When a forklift hopper tips, its body lands on a rubber block on the front of the base. This part backs the base's front wall from inside.

- The wall is 6 mm thick and 104 mm high. It is flat inside from 14 to 90 mm above the underside, with bends beyond.
- Four 6 mm ribs stand behind the part, 69 and 207 mm either side of the centre line.
- The block is 410 mm long. It pushes with about 50 kN on average during a landing, and up to twice that at the peak.
- Two M8 screws hold the block, 165 mm either side of centre and 37 mm up, through 9 mm holes in the wall. They must stay tight without relying on the rubber.
- Everything inside is welded in before the block is fitted. 1,000 a year.

The part is a beam over four ribs. Spread over 410 mm, 50 kN is 122 N/mm, and over the 132 mm between ribs the bending is 122 × 132²/10 = 213 Nm at the inner ribs, as the thin outer ribs hardly keep the plate's ends from turning. A plate 76 mm high and 10 mm thick has a section modulus of 1,267 mm³, so it sees 168 MPa, and 336 MPa at the peak. S355 yields at 355 MPa, so it just bears that. A 6 mm plate would see 466 MPa even at the average force.

The height of 76 mm fills the flat of the wall between the bends. The length of 420 mm takes in the outer ribs.

The plate is laser cut. The two M8 threads are made in it after welding, so that they line up with the holes in the wall. Each screw turns into 10 mm of steel, and a nut behind can jam it there, so its preload does not pass through the rubber.

CAD program (OpenSCAD, mm):

```openscad
// Backing plate.

$fn = 96;

PLATE = 6;
THICK = 10;
DECK_R = 8;
BASE_H = 104;
FORK_W = 180;
FORK_PITCH = 600;
POCKET_Y = (FORK_PITCH - FORK_W) / 2;
BACKING_H = BASE_H - 2 * (PLATE + DECK_R);
BUMPER_Z = 37;
BOLT_PITCH = 165;
BUMPER_SCREW = [8, 45, 13, 5.3];

module backing_plate() {
    rotate([90, 0, 90])
        linear_extrude(height = THICK)
            difference() {
                translate([0, BASE_H / 2])
                    square([2 * POCKET_Y, BACKING_H], center = true);
                for (y = [-BOLT_PITCH, BOLT_PITCH])
                    translate([y, BUMPER_Z])
                        circle(d = BUMPER_SCREW[0]);
            }
}

backing_plate();
```
